Cables enter our servo motor through a box on top of its rear end. Design the box without its lid. The datum is the middle of its underside; u runs rearward, v across.

- Motor: M4 screws at u -19 and 9, v ±24. An earth pillar with an M4 thread at u -8, v -24 must touch bare metal. Leads rise through 18 x 36 mm at u -12. A rubber gasket lies between, 0.8 mm when clamped.
- Lid: 65 x 78 mm, four M4 screws at 55 x 68 mm.
- A neighbouring housing stands at u 33.3.
- Front wall: M20 x 1.5 for a connector 30 mm across, and M25 x 1.5 for a plug with a 29 mm head. Side walls: M16 at -v, M20 at +v.
- Terminal board 25 x 50 mm, middle at u 11.5, on M3 screws at u 18.5, v ±20.

IP64, coolant spray. 6,000 a year.

Four threaded entries, bosses and a sealed rim on a thin shell make this a die casting, in A380. I mill the rim and the entry pads, spot-face the screws' seats and tap the threads.

The walls are 3 mm and lean in by 4 mm toward the base, which gives the die plenty of draft. A leaning wall is no seat for a plug, so upright pads stand on the front and the sides. At the entries' height they leave 5.3 mm of metal for the threads. The two front entries are 32 mm apart, which keeps 2.5 mm between connector and plug head.

Under the base, lands of 7 mm diameter stand 0.8 mm high round every screw. The box closes metal to metal on them and the gasket can't be crushed.

The floor is spot-faced 0.3 mm deep under each screw and the earth pillar, so the pillar's serrated washer meets bare metal. Columns in the corners take the lid's screws, and two bosses lift the terminal board to 9 mm.

The model, in CadQuery:

```python
"""Terminal box."""

import math
import cadquery as cq

STOCK = 0.5
POINT_ANGLE = 140
DRAFT = 1.5
CAST_R = 1
PITCH = {2.5: 0.45, 3: 0.5, 4: 0.7, 5: 0.8, 6: 1, 8: 1.25, 10: 1, 16: 1.5, 20: 1.5, 25: 1.5}
CLEARANCE = {2.5: 2.9, 3: 3.4, 4: 4.5, 5: 5.5, 8: 9}
GASKET_GAP = 0.8
LAND_D = {4: 7, 5: 10.5}
BOX_L = 65
BOX_W = 78
BOX_H = 37
BOX_FLARE = 4
BOX_R = 4
BOX_WALL = 3
ENTRY_HEIGHT, ENTRY_SPACING, FRONT_PAD_W, SIDE_PAD_W, PAD_PROUD = 18.5, 32, 63, 27, 0.3
SIGNAL_M = 20
FRONT_M = 25
SIDE_M = 16
ENTRY_DEPTH = 10
POWER_M = 20  # the power cable enters by the side wall at +v, where a spanner has room
LID_SCREWS = (55, 68)
LID_THREAD = 8
BOX_SCREWS = [(u, v) for u in (-19, 9) for v in (-24, 24)]
OPENING, OPENING_AT = (18, 36), -12
TERMINAL_HEIGHT = 9
TERMINAL_SCREWS, TERMINAL_THREAD = [(18.5, v) for v in (-20, 20)], 6
EARTH_AT = (-8, -24)
BOX_HOLES = [*BOX_SCREWS, EARTH_AT]
SPOT_DEPTH = 0.3
BOX_SPOT_D = 10


def tan(degrees):
    return math.tan(math.radians(degrees))


def tap_hole(d, depth):
    """Cutter for a blind thread that enters at the origin and runs to -z, drilled three pitches deeper."""
    core, drilled = (d - PITCH[d]) / 2, depth + 3 * PITCH[d]
    return (
        cq.Workplane("XZ")
        .polyline([(0, 0), (d / 2, 0), (d / 2, -depth), (core, -depth), (core, -drilled), (0, -drilled - core / tan(POINT_ANGLE / 2))])
        .close()
        .revolve(360, (0, 0), (0, 1))
    )


def cast_lands(places, thread_d):
    """Lands under a face at z = 0."""
    root_r = LAND_D[thread_d] / 2 + GASKET_GAP * tan(3 * DRAFT)
    return cq.Workplane("XY").pushPoints(places).circle(root_r).extrude(-GASKET_GAP, taper=3 * DRAFT)


def box_outline(z, inset=0.0):
    less = BOX_FLARE * (1 - z / BOX_H) + inset
    return (
        cq.Sketch()
        .rect(BOX_L - 2 * less, BOX_W - 2 * less)
        .vertices()
        .fillet(BOX_R - inset / 2)
        .moved(cq.Location(cq.Vector(0, 0, z)))
    )


def box_loft(bottom, top, inset=0.0):
    return cq.Workplane("XY").placeSketch(box_outline(bottom, inset), box_outline(top, inset)).loft(ruled=True)


FRONT_PAD, SIDE_PAD = BOX_L / 2 + PAD_PROUD, BOX_W / 2 + PAD_PROUD
ENTRIES = [(cq.Plane((-FRONT_PAD, -ENTRY_SPACING / 2, ENTRY_HEIGHT), (0, -1, 0), (-1, 0, 0)), SIGNAL_M),
           (cq.Plane((-FRONT_PAD, ENTRY_SPACING / 2, ENTRY_HEIGHT), (0, -1, 0), (-1, 0, 0)), FRONT_M),
           (cq.Plane((0, -SIDE_PAD, ENTRY_HEIGHT), (1, 0, 0), (0, -1, 0)), SIDE_M),
           (cq.Plane((0, SIDE_PAD, ENTRY_HEIGHT), (-1, 0, 0), (0, 1, 0)), POWER_M)]


def box_casting():
    top = BOX_H + STOCK
    casting = box_loft(0, top)
    for size, offset in (((FRONT_PAD, FRONT_PAD_W), -FRONT_PAD / 2 - 1), ((SIDE_PAD_W + 2, 2 * SIDE_PAD + 2), 0)):  # upright pads for the entries
        casting = casting.union(cq.Workplane("XY", origin=(offset, 0, top)).rect(*size).extrude(-top, taper=1))
    casting = casting.cut(box_loft(BOX_WALL, top, BOX_WALL))

    # corners for the lid's screws
    column_outlines = (
        cq.Sketch()
        .rarray(LID_SCREWS[0] + 6, LID_SCREWS[1] + 6, 2, 2)
        .rect(15.5, 15.5)
        .reset()
        .vertices()
        .fillet(4.5)
    )
    columns = (
        cq.Workplane("XY", origin=(0, 0, BOX_WALL))
        .placeSketch(column_outlines)
        .extrude(top - BOX_WALL, taper=1)
        .intersect(box_loft(BOX_WALL, top, 1))
    )
    terminal_posts = (
        cq.Workplane("XY", origin=(0, 0, BOX_WALL))
        .pushPoints(TERMINAL_SCREWS)
        .circle(7.5 / 2)
        .extrude(TERMINAL_HEIGHT - BOX_WALL, taper=DRAFT)
    )
    casting = casting.union(columns).union(terminal_posts)

    # the edges at which walls and posts rise from the floor
    casting = casting.faces(cq.selectors.NearestToPointSelector((0, 0, BOX_WALL))).edges().fillet(CAST_R)

    opening = (
        cq.Workplane("XY", origin=(OPENING_AT, 0, BOX_WALL))
        .placeSketch(cq.Sketch().rect(*OPENING).vertices().fillet(4))
        .extrude(-BOX_WALL, taper=2 * DRAFT)
    )
    return casting.union(cast_lands(BOX_HOLES, 4)).cut(opening)


# rim and pads are milled
box = box_casting().intersect(
    cq.Workplane("XY", origin=(-FRONT_PAD, 0, -BOX_H)).box(2 * BOX_L, 2 * SIDE_PAD, 2 * BOX_H, centered=(False, True, False))
)
for seat, d in ENTRIES:
    box = box.cut(cq.Workplane(seat).circle(d / 2).extrude(-ENTRY_DEPTH))
for u in (-LID_SCREWS[0] / 2, LID_SCREWS[0] / 2):
    for v in (-LID_SCREWS[1] / 2, LID_SCREWS[1] / 2):
        box = box.cut(tap_hole(4, LID_THREAD).translate((u, v, BOX_H)))
for u, v in TERMINAL_SCREWS:
    box = box.cut(tap_hole(3, TERMINAL_THREAD).translate((u, v, TERMINAL_HEIGHT)))
box = (
    box.copyWorkplane(cq.Workplane("XY", origin=(0, 0, BOX_WALL)))
    .pushPoints(BOX_HOLES)
    .cboreHole(CLEARANCE[4], BOX_SPOT_D, SPOT_DEPTH, BOX_WALL + 1)
)

result = box
```
